Bands hold a plastic spray tank down on its cradle, two to a tank. The tank is 725 mm high and 510 mm wide at mid-flank. Its flanks bulge with a 1,400 mm radius and lean in 11° at their ends, 84 and 618 mm above its floor; 120 mm radius shoulders lead to a flat top. The band lies in a groove 60 mm wide and 3 mm deep, and all these sizes are taken at the groove's bottom. Below each flank a draw bolt with a blade 18 mm wide and 45 mm long is fixed to the band's outer face and pulls it down along the 11° lean with about 2 kN. It must open far enough to pass over the tank. Spray liquid and weather attack it. Eighty a year are required.

The band should follow the tank closely, so that it bears on the whole of each curve and does not dent the plastic. It presses hardest on the shoulders, with at most 2,000 / (45 × 120) = 0.37 MPa, which the plastic bears easily; on the flanks it is about 0.03 MPa. I cut a flat strip of DC01 steel by laser and roll it to the flanks and shoulders. This mild steel forms easily, and 80 a year need no form tool. Left as the laser cuts them, the strip's edges and square corners would be sharp: they would cut the hands that open the band, and paint draws thin on them. So the four corners are cut round, to 5 mm, and before rolling all edges are deburred by 0.2 mm on both faces, which leaves half of the 0.8 mm thickness between them.

At 45 × 0.8 mm the section is 36 mm², so 2 kN gives 56 MPa. The thin band springs open by hand to go over the tank and stretches little in use. The 45 mm width leaves 7.5 mm on each side in the groove.

Below each flank the band runs straight for 60 mm along the 11° lean. That gives the 45 mm blade a flat to be welded on, in line with the pull, so tightening does not peel the joint.

The band is coated after the draw bolts are spot welded on, so the outside of the welds is covered too. Paint does not reach between blade and band, but spray liquid could creep in there, so after welding I close the gap all round each blade with a bead of paintable sealant, and the paint goes over it.

CAD program (build123d, mm):

```python
"""Tank strap."""

import math
from build123d import *

def sin(a): return math.sin(math.radians(a))


def cos(a): return math.cos(math.radians(a))


TANK_HALF = 255
TANK_HEIGHT = 725
TANK_BULGE = 1400
TANK_SHOULDER = 120
TANK_LEAN, TANK_FLAT = 11, 10  # how far the flanks lean in at their ends; the flat between the arcs of flank and shoulder
STRAP_WIDTH = 45
STRAP_T = 0.8
STRAP_DROP = 60  # carries the draw bolt's blade, which is sealed all round after welding, before painting
STRAP_CORNER, STRAP_EDGE = 5, 0.2  # radius of the strip's four corners; chamfer on its cut edges, for hands and paint
FLANK_Y, FLANK_Z = TANK_HALF - TANK_BULGE * (1 - cos(TANK_LEAN)), TANK_BULGE * sin(TANK_LEAN)  # the upper end of a flank's arc, from its middle
TANK_WAIST = TANK_HEIGHT - FLANK_Z - TANK_FLAT * cos(TANK_LEAN) - TANK_SHOULDER * (1 - sin(TANK_LEAN))
CROWN_HALF = FLANK_Y - TANK_FLAT * sin(TANK_LEAN) - TANK_SHOULDER * cos(TANK_LEAN)
DRAW_WAY = Vector(sin(TANK_LEAN), cos(TANK_LEAN))


def flank(grow):
    """One side of the tank's section from the lower end of its bulge to the middle of its top, grown outward."""
    y, z = FLANK_Y + grow * cos(TANK_LEAN), FLANK_Z + grow * sin(TANK_LEAN)
    shoulder = (y - TANK_FLAT * sin(TANK_LEAN), TANK_WAIST + z + TANK_FLAT * cos(TANK_LEAN))
    with BuildLine(mode=Mode.PRIVATE) as side:
        ThreePointArc((y, TANK_WAIST - z), (TANK_HALF + grow, TANK_WAIST), (y, TANK_WAIST + z))
        Line((y, TANK_WAIST + z), shoulder)
        RadiusArc(shoulder, (CROWN_HALF, TANK_HEIGHT + grow), -(TANK_SHOULDER + grow))
        Line((CROWN_HALF, TANK_HEIGHT + grow), (0, TANK_HEIGHT + grow))
    return side.edges(), (y, TANK_WAIST - z)


(inner, inner_start), (outer, outer_start) = flank(0), flank(STRAP_T)
with BuildPart() as strap:
    with BuildSketch(Plane.YZ):
        with BuildLine():
            add(inner + outer)
            Polyline(inner_start, *[Vector(start) - DRAW_WAY * STRAP_DROP for start in (inner_start, outer_start)], outer_start)
            mirror(about=Plane.YZ)
        make_face()
    extrude(amount=STRAP_WIDTH / 2, both=True)
    fillet([edge for edge in strap.edges() if edge.length < 2 * STRAP_T], STRAP_CORNER)
    # every edge but those through the sheet's thickness and those across the band, where its curves meet
    chamfer([edge for edge in strap.edges() if round(edge.length, 3) not in (STRAP_T, STRAP_WIDTH)], STRAP_EDGE)

result = strap.part
```
